- Basin for scrubbing greasy parts on top of a 14 L bucket. Liquid from a hand brush runs back through it into the bucket.
- Bucket: mouth 292 to 306 mm. Its rim carries the basin, which mustn't tip in.
- A 14 mm hose and a 6.6 mm mains cord cross the bucket's rim under the basin and mustn't be pinched.
- A loose strainer, 40.2 mm across and 5.5 mm high, lies in the outlet in use and is parked in the basin otherwise.
- Loose parts of 3 mm and up should stay out of the bucket.
- Load: 4.5 kg of parts (44 N) plus 20 N of scrubbing, 64 N in all.
- Water-based cleaners up to 35 °C, with oil, grit and chips.
- Fits a 400 x 400 x 150 mm carton. The whole washer, with pump and brush, may weigh 1.7 kg.
- 20,000 a year.

The mouth varies by 14 mm, so I start underneath. A 290 mm skirt enters the smallest bucket. A 300 mm shoulder and nine pads, reaching about 309 mm, bear on the rim. Pushed to one side, the bowl would hold on these only up to about (291 + 309) / 2 = 300 mm. On wider mouths nothing keeps it centred: at 306 mm the pads overlap the rim by (309 - 306) / 2 = 1.5 mm, but the skirt leaves (306 - 291) / 2 = 7.5 mm of play, and the bowl could tip in. To hold there it must reach past 2 x 306 - 291 = 321 mm. So each pad carries two fins, about 2 mm thick at the foot, which reach 330 mm and leave (330 - 321) / 2 = 4.5 mm on the rim at worst. They run up the wall into the rim roll, so that they draw, and add about 27 g.

I choose injection-moulded polypropylene, mostly 2.3 mm thick, which stands up to the cleaners. Pressed steel would weigh 0.2 m² x 0.7 mm x 7,850 kg/m³ = 1.1 kg, too much of 1.7 kg.

The deck falls 3 degrees to a front sump and drain. Steps in the drain and the middle well seat the strainer. Five baffles, 12 mm high with gaps of about 9 mm, hold larger parts back from the sump. The four wells drain into the bucket too. Holes of 13 mm in three and 8 mm in the middle one would let through parts well over the 3 mm target, so each well's floor has twelve holes of 2.5 mm, as fine as the strainer's. They drain more slowly, and chips must be brushed off them.

Three slots, 26 mm wide at the foot, rise 33 mm above the bucket's rim for hose and cord. Stiffness under load is to be tested.

The model, in CadQuery:

```python
"""Bowl."""

from math import cos, radians, sin, sqrt, tan
import cadquery as cq

DRAFT = 0.6
LEAN = tan(radians(DRAFT))
WALL, FLARE = 2.3, tan(radians(9.4))
SHOULDER_R, SHOULDER_Z = 150, 33
SKIRT_R, SKIRT_T = 145, 1.7  # enters a 14 L bucket with a mouth of 292 to 306, on whose rim shoulder, pads and fins rest
RIM_R, RIM_Z, ROLL_R, LIP_Z = 180.5, 129, 9.2, 116
RIM_DROP, RAMP = 26.5, (43, 65)  # the ramps' ends, in degrees from the front
RIM_HOLES, RIM_HOLE_D, RIM_HOLE_R = 18, 7, 171
DECK_Z, DECK_SLOPE, DECK_EDGE, FLOOR_FILLET = 50, 3, -63, 2
STEP_Y, STEP_Z, STEP_FILLET, SUMP_SLOPES = -68, 42, 4, (12, 2.2)
DRAIN_Y, DRAIN_Z, DRAIN_STEPS = -108, 36, [(21.5, 1.5), (20.5, 7), (19.5, 34)]  # radius, depth; the second step seats the strainer in use
WELLS, WELL_STEPS, WELL_FILLET = [(-79, 45), (79, 45), (0, 90)], [(22.5, 11.5), (20.5, 17), (16.5, 38)], 1
WELL_HOLES, WELL_HOLE_D, WELL_HOLE_R = 12, 2.5, 10  # as fine as the strainer's, to keep parts of 3 and up out of the bucket
MIDDLE_Y = 7  # the strainer's well goes down to the sprue, and drains through the holes round it
BLOCK_ANGLES, BLOCK_NOSE, BLOCK_W, BLOCK_Z, BLOCK_MARK = (0, 90, 180), 121.5, 28, 68, 138
SLOT_W = 26  # takes the hose or the cord over the bucket's rim
PAD_ANGLES = [a for a in range(0, 360, 30) if a not in BLOCK_ANGLES]
PAD_R, PAD_ARC, PAD_Z, PAD_CORE_Z = 154.8, 12.5, 64, 45
FIN_ANGLES = [a + side for a in PAD_ANGLES for side in (-3, 3)]  # clear of the rim's holes
FIN_R, FIN_ARC = 166, 1.4  # drafted to 165 at the foot, so that the bowl can't slip into the widest mouth
RIBS, RIB_START = [(40, 133), (79, 12)], -38  # x, far end
BAFFLES, BAFFLE_Y, BAFFLE_PITCH, BAFFLE_L, BAFFLE_H = 5, -46, 66, 57, 12
MARK_Y = 45


def turned(points):
    """A closed (r, z) outline revolved about z."""
    return cq.Workplane("XZ").polyline(points).close().revolve(360, (0, 0, 0), (0, 1, 0))


def frustum(r0, z0, r1, z1):
    return turned([(0, z0), (r0, z0), (r1, z1), (0, z1)])


def polar(r, angle):
    return r * cos(radians(angle)), r * sin(radians(angle))


def sector(r0, r1, a0, a1, z0, z1, taper=0):
    """Part of a ring, from z0 to z1; taper draws it in toward z1."""
    middle, half = (a0 + a1) / 2, (a1 - a0) / 2
    inset = abs(z1 - z0) * tan(radians(taper))
    band = turned([(r0, z0), (r1, z0), (r1 - inset, z1), (r0 + inset, z1)])
    corners = [(0, 0, z0), (*polar(2 * r1, a0), z0), (*polar(2 * r1, a1), z0)]
    # leaning outward along its middle, the wedge draws in both sides
    lean = cq.Vector(*polar(inset / sin(radians(half)), middle), z1 - z0)
    wedge = cq.Solid.extrudeLinear(cq.Wire.makePolygon(corners, close=True), [], lean)
    return band.rotate((0, 0, 0), (0, 0, 1), middle + 180).intersect(cq.Workplane(obj=wedge))


def ring(shape, angles):
    copies = cq.Workplane()
    for a in angles:
        copies.add(shape.rotate((0, 0, 0), (0, 0, 1), a))
    return copies


def wall_r(z):
    return SHOULDER_R + (z - SHOULDER_Z) * FLARE


def deck_z(y):
    return DECK_Z + y * tan(radians(DECK_SLOPE))


def rim_drop(angle):
    t = min(max((RAMP[1] - abs(angle)) / (RAMP[1] - RAMP[0]), 0), 1)
    return RIM_DROP * t * t * (3 - 2 * t)


def round_rim(section):
    """A wire in the XZ plane, carried round the rim and down both ramps."""
    def at(a):
        drop = cq.Location((-rim_drop(a) * FLARE, 0, -rim_drop(a)))
        return section.moved(cq.Location((0, 0, 0), (0, 0, 1), a - 90) * drop)

    def swung(a, angle):
        return cq.Solid.revolve(at(a), [], angle, cq.Vector(0, 0, 0), cq.Vector(0, 0, 1))

    ramp = [RAMP[0] + (RAMP[1] - RAMP[0]) * k / 8 for k in range(9)]
    parts = cq.Workplane().add(swung(-RAMP[0], 2 * RAMP[0]))
    for side in (1, -1):
        parts.add(cq.Solid.makeLoft([at(side * a) for a in ramp]))
    return cq.Workplane(obj=swung(RAMP[1], 360 - 2 * RAMP[1])).union(parts)


def rim_band(r0, z0, r1, z1, top):
    """What lies over a slope from (r0, z0) to (r1, z1), carried round the rim."""
    return round_rim(cq.Wire.makePolygon([(r0, 0, z0), (r1, 0, z1), (r1, 0, top), (r0, 0, top)], close=True))


def ground(sunk):
    """All that lies under the deck and the sump, lowered by sunk."""
    far = RIM_R + 10
    side = [
        (-far, -20), (far, -20), (far, deck_z(far)),
        (DECK_EDGE + sunk / 2, deck_z(DECK_EDGE + sunk / 2)), (STEP_Y + sunk / 2, STEP_Z),
        (-far, STEP_Z - (far + STEP_Y) * tan(radians(SUMP_SLOPES[0]))),
    ]
    body = (
        cq.Workplane("YZ", origin=(-far, 0, 0))
        .polyline(side).close()
        .extrude(2 * far)
        .edges(cq.selectors.BoxSelector((-1, STEP_Y - 1, STEP_Z - 1), (1, 0, DECK_Z)))
        .fillet(STEP_FILLET)
    )
    rise = (far - DRAIN_STEPS[0][0]) * tan(radians(SUMP_SLOPES[1]))
    sump = turned([(0, -10), (far, -10), (far, DRAIN_Z + rise), (15, DRAIN_Z - 0.25), (0, DRAIN_Z - 0.25)])
    body = body.union(sump.rotate((0, 0, 0), (0, 0, 1), 90).translate((0, DRAIN_Y, 0)))
    return body.translate((0, 0, -sunk))


def stepped(steps, top, grow=0):
    """A drafted well that narrows in steps (radius, depth) below top; grow gives its outside."""
    points, above = [], top + 5
    for r, depth in steps:
        floor = top - depth - grow
        points += [(r + grow, above), (r + grow - (above - floor) * 2 * LEAN, floor)]
        above = floor
    return turned([(0, top + 5), *points, (0, above)])


def wells(grow=0):
    middle = [*WELL_STEPS[:-1], (WELL_STEPS[-1][0], deck_z(MIDDLE_Y) - WALL)]
    bodies = cq.Workplane().add(stepped(middle, deck_z(MIDDLE_Y), grow).translate((0, MIDDLE_Y, 0)))
    for x, y in WELLS:
        bodies.add(stepped(WELL_STEPS, deck_z(y), grow).translate((x, y, 0)))
    return bodies


def u_prism(width, nose, z0, z1, taper):
    """The round-nosed outline of a block or slot, running out through the wall along +x."""
    inset = (z1 - z0) * tan(radians(taper))
    start = cq.Sketch().rect(60, width).vertices().fillet(width / 2 - 4)
    end = cq.Sketch().rect(60 - 2 * inset, width - 2 * inset).vertices().fillet(width / 2 - 4 - inset)
    return (
        cq.Workplane("XY", origin=(nose + 30, 0, z0))
        .placeSketch(start, end.moved(cq.Location(cq.Vector(0, 0, z1 - z0))))
        .loft(ruled=True)
    )


def on_deck(shape, x, y):
    return shape.rotate((0, 0, 0), (1, 0, 0), DECK_SLOPE).translate((x, y, deck_z(y)))


def rib(length):
    return (
        cq.Workplane("XZ", origin=(0, length / 2, -1.4))
        .circle(3.3).extrude(length)
        .edges("%CIRCLE").fillet(3)
    )


def basin():
    """The room inside the bowl."""
    block = (
        u_prism(BLOCK_W + 4.5, BLOCK_NOSE - 2.25, BLOCK_Z - 22, BLOCK_Z, 6)
        .faces(">Z").edges().fillet(1.5)
    )

    foot = BAFFLE_L / 2 + 0.2
    head = foot - (BAFFLE_H + 1) / tan(radians(82))
    side = (
        cq.Workplane("XZ", origin=(0, 3, -1.1))
        .polyline([(-foot, 0), (foot, 0), (head, BAFFLE_H + 1), (-head, BAFFLE_H + 1)]).close()
        .extrude(6)
        .faces(">Z").edges("|Y").fillet(5)
    )
    baffle = (
        cq.Workplane("YZ", origin=(-BAFFLE_L, 0, 0))
        .polyline([(-1.2, -1), (1.2, -1), (0.9, BAFFLE_H), (-0.9, BAFFLE_H)]).close()
        .extrude(2 * BAFFLE_L)
        .intersect(side)
    )

    room = frustum(wall_r(25) - WALL, 25, wall_r(RIM_Z + 5) - WALL, RIM_Z + 5).cut(ground(0))
    wall = room.faces("%CONE").faces(cq.selectors.AreaNthSelector(-1))
    room = wall.edges().filter(lambda edge: edge.BoundingBox().zmax < BLOCK_Z).fillet(FLOOR_FILLET)
    room = room.cut(ring(block, BLOCK_ANGLES)).union(wells())
    floors = [face for face in room.faces("%PLANE").vals() if face.Center().z < BLOCK_Z]
    deck = max(floors, key=lambda face: face.Area())
    room = room.newObject([edge for mouth in deck.innerWires() for edge in mouth.Edges()]).fillet(WELL_FILLET)

    baffles = cq.Workplane()
    for k in range(BAFFLES):
        baffles.add(baffle.translate(((k - (BAFFLES - 1) / 2) * BAFFLE_PITCH, BAFFLE_Y, deck_z(BAFFLE_Y))))
    room = room.cut(baffles)
    for x, end in RIBS:
        for rib_x in (x, -x):
            room = room.cut(on_deck(rib(end - RIB_START), rib_x, (end + RIB_START) / 2))
    mark = turned([(7.5, -0.5), (8.5, -0.5), (8.5, 0.3), (7.5, 0.3)])
    room = room.cut(ring(mark.translate((BLOCK_MARK - 1, 0, BLOCK_Z)), BLOCK_ANGLES))
    room = room.cut(on_deck(turned([(8.3, -0.5), (11, -0.5), (10.4, 0.3), (8.9, 0.3)]), 0, MARK_Y))

    cross = (
        cq.Workplane("YZ", origin=(-25, 0, 0))
        .polyline([(-1.15, 0), (1.15, 0), (0.7, DRAIN_Z - 10), (-0.7, DRAIN_Z - 10)]).close()
        .extrude(50)
    )
    drain = stepped(DRAIN_STEPS, DRAIN_Z).cut(ring(cross, (0, 90)))
    return room.union(drain.translate((0, DRAIN_Y, 0)))


def underside():
    """The room under the floor, with the groove and pockets that keep the wall and the pads thin."""
    inside, top = SKIRT_R - SKIRT_T, BLOCK_Z
    groove = turned([(SKIRT_R + (SHOULDER_Z - 1) * LEAN, SHOULDER_Z - 1), (SHOULDER_R - 1.2, SHOULDER_Z - 1), (SHOULDER_R - 1.6, top), (SKIRT_R + top * LEAN, top)])
    pocket = sector(SKIRT_R + 1, PAD_R - 2.1, 0.8 - PAD_ARC / 2, PAD_ARC / 2 - 0.8, SHOULDER_Z - 1, top, 0.6)
    behind_pads = turned([(wall_r(SHOULDER_Z) - 0.4, SHOULDER_Z), (PAD_R, SHOULDER_Z), (PAD_R, PAD_CORE_Z), (wall_r(PAD_CORE_Z) - 0.4, PAD_CORE_Z)])  # beside the sump the pockets rise past the floor
    drain = stepped(DRAIN_STEPS, DRAIN_Z, WALL).intersect(frustum(30, DRAIN_Z - DRAIN_STEPS[-1][1], 30, top))
    return (
        frustum(inside, -1, inside - top * LEAN, top)
        .union(groove)
        .union(ring(pocket, PAD_ANGLES))
        .intersect(ground(WALL).union(behind_pads))
        .cut(ring(u_prism(SLOT_W + 3, BLOCK_NOSE - 0.5, -2, top, -0.6), BLOCK_ANGLES))
        .cut(wells(WALL))
        .cut(drain.translate((0, DRAIN_Y, 0)))
    )


def bowl_holes():
    """The holes of the rim and of the wells' floors."""
    holes = cq.Workplane()
    for k in range(RIM_HOLES):
        angle = k * 360 / RIM_HOLES - 180 + 360 / RIM_HOLES
        drop = rim_drop(angle)
        x, y = polar(RIM_HOLE_R - drop * FLARE, angle - 90)
        holes.add(frustum(RIM_HOLE_D / 2 - 0.1, -8, RIM_HOLE_D / 2 + 0.1, 4).translate((x, y, RIM_Z - drop)))
    hole = frustum(WELL_HOLE_D / 2, -WALL, WELL_HOLE_D / 2, 1).translate((WELL_HOLE_R, 0, 0))
    sieve = ring(hole, range(0, 360, 360 // WELL_HOLES))
    holes.add(sieve.translate((0, MIDDLE_Y, WALL)))
    floor = WELL_STEPS[-1][1]
    for x, y in WELLS:
        holes.add(sieve.translate((x, y, deck_z(y) - floor)))
    return holes


def make_bowl():
    roll_z = RIM_Z - ROLL_R
    outer, inner = RIM_R - 0.2 - 2 * ROLL_R, wall_r(roll_z) + 0.5
    half = (RIM_R - 2.4 - inner) / 2
    hollow = half + 1e-3 - sqrt((half + 1e-3) ** 2 - half ** 2)  # height of the arc inside the roll
    roll = (
        cq.Workplane("XZ")
        .moveTo(outer, roll_z)
        .threePointArc((outer + ROLL_R, RIM_Z), (RIM_R - 0.2, roll_z))
        .lineTo(RIM_R, LIP_Z)
        .lineTo(RIM_R - 2.1, LIP_Z)
        .lineTo(RIM_R - 2.4, roll_z)
        .threePointArc((inner + half, roll_z + hollow), (inner, roll_z))
        .close()
    )
    pad = sector(SHOULDER_R - 1, PAD_R, -PAD_ARC / 2, PAD_ARC / 2, PAD_Z, SHOULDER_Z, 0.8)
    fin = sector(SKIRT_R, FIN_R, -FIN_ARC / 2, FIN_ARC / 2, RIM_Z, SHOULDER_Z, DRAFT)
    slot = u_prism(SLOT_W, BLOCK_NOSE + 1, -1, BLOCK_Z - WALL, 0.8)
    return (
        turned([(0, 0), (SKIRT_R, 0), (SKIRT_R + SHOULDER_Z * LEAN, SHOULDER_Z), (SHOULDER_R, SHOULDER_Z), (wall_r(RIM_Z), RIM_Z), (0, RIM_Z)])
        .union(ring(fin, FIN_ANGLES))
        .cut(rim_band(SKIRT_R, roll_z - 11.5, RIM_R, roll_z + 16, RIM_Z + 40))  # wall and fins end inside the roll
        .union(round_rim(roll.val()))
        .union(ring(pad, PAD_ANGLES))
        .cut(basin())
        .cut(underside())
        .cut(ring(slot, BLOCK_ANGLES))
        .cut(bowl_holes())
    )


result = make_bowl()
```
